Please design the cover for the shoulder motor of our welding robot. The motor stands out of the open end of a cast barrel, among spatter and grinding dust, and people will knock against whatever covers it.

Datum: the barrel's end face and axis. The barrel is 224 mm across. Its end has four M5 threads, 11 mm deep, on a 208 mm circle, at 45° to the motor's sides. A soft gasket on that face is squeezed to 0.8 mm.

The motor is 130 mm square, with its corners cut back to 80 mm from the axis, and ends 82 mm out from the face. Its power socket reaches 96 mm from the axis, up to 28 mm out; the encoder socket reaches 90 mm, up to 66 mm out. The cover comes off for service. Yearly need: 300.

A deep round cover at 300 a year suits a sand casting: a pattern is cheap, and a die wouldn't pay. Aluminium A356 keeps it light enough to lift off by hand.

The cap is 224 mm across, so it carries on the barrel's outline, and 96 mm high. With a 4.5 mm top and the gasket it clears the motor by about 10 mm. The side wall is also 4.5 mm at the rim. Sides have 2° of draft, and the outer edge is rounded by 14 mm against knocks.

Screws through the full height would be 100 mm long. Instead, four flutes run down the side to seats 8 mm above the rim. M5 × 16 screws then reach 7 mm into the barrel, and a key comes straight down the flute. Left sharp, the flutes' long edges would stand at 50° to 70°, just where people knock against the cap, so they are rounded by 2 mm, up the side and over the top.

The cap is cast rim down. Only the rim is faced and the four seats drilled and spot-faced; the rest is painted as cast.

CAD program (CadQuery, mm):

```python
"""Shoulder cap. z = 0 is its faced rim, 0.8 mm out from the barrel's end face; z points away from the barrel."""

import math
import cadquery as cq


def level(z):
    return cq.Workplane("XY", origin=(0, 0, z))


def polar(r, angle):
    return r * math.cos(math.radians(angle)), r * math.sin(math.radians(angle))


def circle(d, count, start=0):
    return [polar(d / 2, start + 360 * k / count) for k in range(count)]


STOCK = 3
CLEAR = 5.5  # M5
SINK = 10
BARREL_R = 112
CAP_HIGH = 96
CAP_EAR, CAP_FLUTES = 8, circle(212, 4, 45)
CAP_SEAT = CAP_EAR + 1
CAP_HOLES = circle(208, 4, 45)


def cap_skin():
    # all that stands above the screws' seats
    fluted = (
        level(-STOCK)
        .circle(BARREL_R)
        .extrude(CAP_HIGH + STOCK, taper=2)
        .faces(">Z")
        .edges()
        .fillet(14)
        .rotate((0, 0, 0), (0, 0, 1), 45)  # its seam falls in a flute
        .cut(level(CAP_SEAT).circle(150).extrude(-(CAP_SEAT + STOCK + 1)))
    )
    flute = level(CAP_SEAT).moveTo(*CAP_FLUTES[0]).circle(9).extrude(CAP_HIGH, taper=-2)
    for angle in (0, 90, 180, 270):
        fluted = fluted.cut(flute.rotate((0, 0, 0), (0, 0, 1), angle))
    # the flutes' long edges; the rounding runs on over the top
    fluted = fluted.edges().filter(lambda e: e.BoundingBox().zlen > 20).fillet(2)

    return (
        level(-STOCK)
        .circle(BARREL_R)
        .extrude(STOCK + CAP_SEAT, taper=2)
        .rotate((0, 0, 0), (0, 0, 1), 45)
        .union(fluted)
    )


def cap_room():
    return (
        level(-STOCK)
        .circle(BARREL_R - 4.5)
        .extrude(CAP_HIGH + STOCK - 4.5, taper=2)
        .faces(">Z")
        .edges()
        .fillet(10)
        .cut(level(-STOCK).pushPoints(CAP_FLUTES).circle(13).extrude(CAP_HIGH, taper=-2))
    )


result = (
    cap_skin()
    .cut(cap_room())
    .cut(level(0).circle(150).extrude(-(STOCK + 1)))  # faces off the stock
    .copyWorkplane(level(CAP_SEAT))
    .pushPoints(CAP_HOLES)
    .cboreHole(CLEAR, SINK, 1)
)
```
